A musician's amplifier is carried in one hand by a flexible handle on its top. The handle joins two fixed round bars, 5.5 mm thick, that run front to back with their middles 152 mm apart and 12.5 mm above the top board. Each bar has 26 mm of clear length between its risers. A soft pad is sewn under the handle's middle and reaches 50 mm to each side, measured along it. At rest there must be at least 25 mm for fingers under the middle of the 4 mm pad, and nothing may stand higher than 60 mm above the board. The worst case is a snatch of 320 N straight up at the middle. It is used indoors and handled daily. Yearly need: 3,000.

Leather bends round the bars, is kind to the hand and is cut flat on a die. One blank about 295 mm long makes the whole strap.

It is 24 mm wide, which leaves 1 mm each side between the risers, and 4 mm thick. Pulled at one point, each half slopes at least 30 degrees, so it carries at most 160/0.5 = 320 N. The weakest section is beside the 4 mm rivet hole: 320/(20 × 4) = 4 MPa.

Each end folds under into a long eye and runs back beneath the strap, stopping where the pad begins. The rivet sits 10 mm from the tail's end. If it took the tail's 160 N without the stitching, the leather behind it would see 160/(2 × 10 × 4) = 2 MPa in shear.

The middle is arched to a 110 mm radius with its centreline 33.5 mm above the board, which leaves 27.5 under the pad's middle. The eyes are longer than the bars need, so the strap slides inward and rises when lifted.

CAD program (FreeCAD, mm):

```python
"""Strap."""

import FreeCAD as App
import Part
from FreeCAD import Vector
from math import cos, radians, sin

STRAP_W, STRAP_T, STRAP_H = 24, 4, 33.5
ARCH_R, ARCH_A, WAIST_L, WAIST_R, WAIST_A, EYE_R = 110, 22, 22, 10, 28, 7
RIVET_AT = 18.5
RIVET_D = 4
PAD_L = 8.5
LAP = STRAP_T + 0.1
EYE_L = (EYE_R * (1 + cos(radians(WAIST_A))) - WAIST_R * (1 - cos(radians(WAIST_A))) - LAP) / sin(radians(WAIST_A))
TAIL_L = WAIST_L - PAD_L + (WAIST_R + EYE_R) * sin(radians(WAIST_A)) + EYE_L * cos(radians(WAIST_A))


def on_arch(angle):
    """The point (x, z) on the arch, so many degrees from the crown."""
    return Vector(ARCH_R * sin(radians(angle)), 0, STRAP_H - ARCH_R * (1 - cos(radians(angle))))


def polar(length, angle):
    """The step of this length in the XZ plane, so many degrees up from +X."""
    return Vector(length * cos(radians(angle)), 0, length * sin(radians(angle)))


def strap_line():
    """The middle of the leather from the crown to one end: arch, waist, eye, and the tail that lies under the waist."""
    end = on_arch(ARCH_A)
    edges = [Part.Arc(on_arch(0), on_arch(ARCH_A / 2), end).toShape()]
    heading = -ARCH_A
    for length, radius, angle in [(WAIST_L, WAIST_R, WAIST_A), (EYE_L, EYE_R, -180 - WAIST_A)]:
        start = end + polar(length, heading)
        edges.append(Part.LineSegment(end, start).toShape())
        middle = start + polar(2 * radius * sin(radians(abs(angle) / 4)), heading + angle / 4)
        end = start + polar(2 * radius * sin(radians(abs(angle) / 2)), heading + angle / 2)
        edges.append(Part.Arc(start, middle, end).toShape())
        heading += angle
    edges.append(Part.LineSegment(end, end + polar(TAIL_L, heading)).toShape())
    return Part.Wire(edges)


# on the waist, with z out of the leather's face
rivet_origin = on_arch(ARCH_A) + polar(RIVET_AT, -ARCH_A)
rivet_axis = polar(1, 90 - ARCH_A)

rivet_hole = Part.makeCylinder(
    RIVET_D / 2, 4 * STRAP_T, rivet_origin - rivet_axis * (2 * STRAP_T), rivet_axis
)

section = Part.makePolygon([
    Vector(0, -STRAP_W / 2, STRAP_H - STRAP_T / 2),
    Vector(0, STRAP_W / 2, STRAP_H - STRAP_T / 2),
    Vector(0, STRAP_W / 2, STRAP_H + STRAP_T / 2),
    Vector(0, -STRAP_W / 2, STRAP_H + STRAP_T / 2),
    Vector(0, -STRAP_W / 2, STRAP_H - STRAP_T / 2),
])

half = strap_line().makePipeShell([section], True, False, 1).cut(rivet_hole)
strap = half.fuse(half.mirror(Vector(0, 0, 0), Vector(1, 0, 0))).removeSplitter()

result = strap
Part.show(result)
```
